- One of two side plates of a robot's upper arm, the one that idles at the shoulder. 1,000 a year.
- Datum: shoulder axis; y along the arm, x to its rear. The inner face is 25 mm from the arm's middle.
- Shoulder: flanged ball bearing 21 × 4 mm, 23 × 0.8 flange on the inner face.
- Elbow: shaft end, 7 mm, at (-5.2, 199.9).
- Spacer bars with M3 threads at (-3, 47.5) and (-3, 155).
- Cover screws, M3, at (44.5, 55) and (44.5, 145); the cover wants a straight edge at x = 49.5.
- Elbow stop stud, 6 mm, at (-3, 165.5).
- Cap screw, M3 × 5, at (-5, 35), its 3 mm head on the outer face.
- Two fixed 5 mm pins, one 27.3 mm from the shoulder axis, 21° below level in front, the other 28.6 mm from it, 27° below level behind, must catch the plate's edge just past 10° back and 85° forward.
- The turret wall is 2 mm outside the plate. Its upper corners reach about 31.5 mm from the shoulder axis, and the cap screw's head passes them by about 1 mm.
- Loads: 4 N m in the plate's plane, and up to 300 N along it between elbow and shoulder. Every gram counts against the shoulder motor.

In its own plane the plate is hardly stressed: 4 N m over two legs 41 mm apart gives about 98 N in each. With the 300 N added, the front leg sees 398 / (11.3 × 3) = 12 MPa beside a spacer screw. What it needs is low weight and true holes. So it is 3 mm 6061, laser-cut, with the seats bored on the mill. Three millimetres seats all but 0.2 mm of the bearing's body and takes an M3 countersink 1.7 deep, which keeps the spacer screws flush with the outer face.

The body is 58.5 mm wide. Two slots of 67 × 23 mm take out about 23 g and leave legs about 18 mm wide. A 30 mm radius head surrounds the elbow, and the foot narrows to 18 mm radius round the bearing.

The edges do work too. The front edge, 9 mm from the shoulder line, meets one stop pin, and the slanted heel meets the other.

The bearing seat is 21.02 mm for retaining compound. Three open 3 mm holes and an M3 hole at (-5, 35) are also drilled.

The model, in OpenSCAD:

```openscad
// Far upper plate. The shoulder axis is the origin; the outer face lies on z = 0 and the inner face looks up, at z = 3.

$fn = 96;
eps = 0.01;

function polar(radius, angle) = [radius * cos(angle), radius * sin(angle)];

UPPER_LENGTH = 200;
O = [0, 0];
THIN = 3;
LEAD = 0.3;  // lead-in chamfer
BOND = 0.02;  // play in a ball bearing's seat, filled with retaining compound
SCREW = 3;
CLEAR = 3.4;
SINK = 2.24;  // countersunk head over thread diameter, ISO 10642
ROD_BEARING = [6, 15, 5, 0, 0];  // 696ZZ
IDLER_BEARING = [15, 21, 4, 23, 0.8];  // F6702ZZ
IDLER_SEAT = IDLER_BEARING[1] + BOND;
EDGE_IN = -9;
EDGE_OUT = 49.5;
SLOT_LINE = 20.5;
SLOT_WIDE = 23;
HEAD_R = 30;
HEAD_OFFSET = 10;
CORNER_R = 3;
TIE_HOLE = 3;
UPPER_SKEW = 1.5;
UPPER_ELBOW = polar(UPPER_LENGTH, 90 + UPPER_SKEW);
UPPER_FOOT_R = 18;
UPPER_HEEL = 12.5;
UPPER_STEP = 198;
UPPER_SLOTS = [65, 148];
UPPER_SLOT_LENGTH = 67;
UPPER_SPACERS = [[-3, 47.5], [-3, 155]];
UPPER_TIES = [for (along = [20, 104, 188]) [37, along]];
PLATE_SCREW = [-5, 35];  // far enough from the shoulder axis for the screw's head to pass the turret wall's corners
ELBOW_STOP = [-3, 165.5];  // the forearm's lower edge meets the stud here at one end of its swing, its tail at the other
COVER_SCREW_LINE = 44.5;
COVER_SCREW_SPAN = 90;
UPPER_COVER_AT = 100;
UPPER_COVER_SCREWS = [for (way = [-1, 1]) [COVER_SCREW_LINE, UPPER_COVER_AT + way * COVER_SCREW_SPAN / 2]];
SHAFT_END = 7;
PIN_D = ROD_BEARING[0];

module hole(d) {
    translate([0, 0, -eps]) cylinder(h = THIN + 2 * eps, d = d);
}

// A reamed or bored hole with its lead-in.
module seat(d) {
    hole(d);
    translate([0, 0, THIN - LEAD])
        cylinder(h = LEAD + eps, r1 = d / 2, r2 = d / 2 + LEAD + eps);
}

module countersunk() {
    head_r = SINK * SCREW / 2;
    hole(CLEAR);
    translate([0, 0, -eps])
        cylinder(h = head_r - CLEAR / 2 + eps, r1 = head_r + eps, r2 = CLEAR / 2);
}

module slot(length, width) {
    hull()
        for (way = [-1, 1])
            translate([0, way * (length - width) / 2]) circle(d = width);
}

module outline() {
    // fillets in the inner corners
    offset(r = -CORNER_R) offset(delta = CORNER_R) {
        hull() {
            translate(O) circle(UPPER_FOOT_R);
            translate([EDGE_OUT - CORNER_R, UPPER_HEEL]) circle(CORNER_R);
        }
        hull() {
            translate([EDGE_IN, UPPER_HEEL])
                square([EDGE_OUT - CORNER_R - EDGE_IN, UPPER_STEP - UPPER_HEEL]);
            for (y = [UPPER_HEEL, UPPER_STEP - CORNER_R])
                translate([EDGE_OUT - CORNER_R, y]) circle(CORNER_R);
        }
        translate([UPPER_ELBOW[0] + HEAD_OFFSET, UPPER_ELBOW[1]]) circle(HEAD_R);
    }
}

difference() {
    linear_extrude(THIN)
        difference() {
            outline();
            for (along = UPPER_SLOTS)
                translate([SLOT_LINE, along]) slot(UPPER_SLOT_LENGTH, SLOT_WIDE);
        }
    translate(UPPER_ELBOW) seat(SHAFT_END);
    translate(O) seat(IDLER_SEAT);
    translate(ELBOW_STOP) seat(PIN_D);
    for (point = UPPER_SPACERS) translate(point) countersunk();
    for (point = UPPER_COVER_SCREWS) translate(point) hole(SCREW);
    for (point = UPPER_TIES) translate(point) hole(TIE_HOLE);
    translate(PLATE_SCREW) hole(SCREW);
}
```
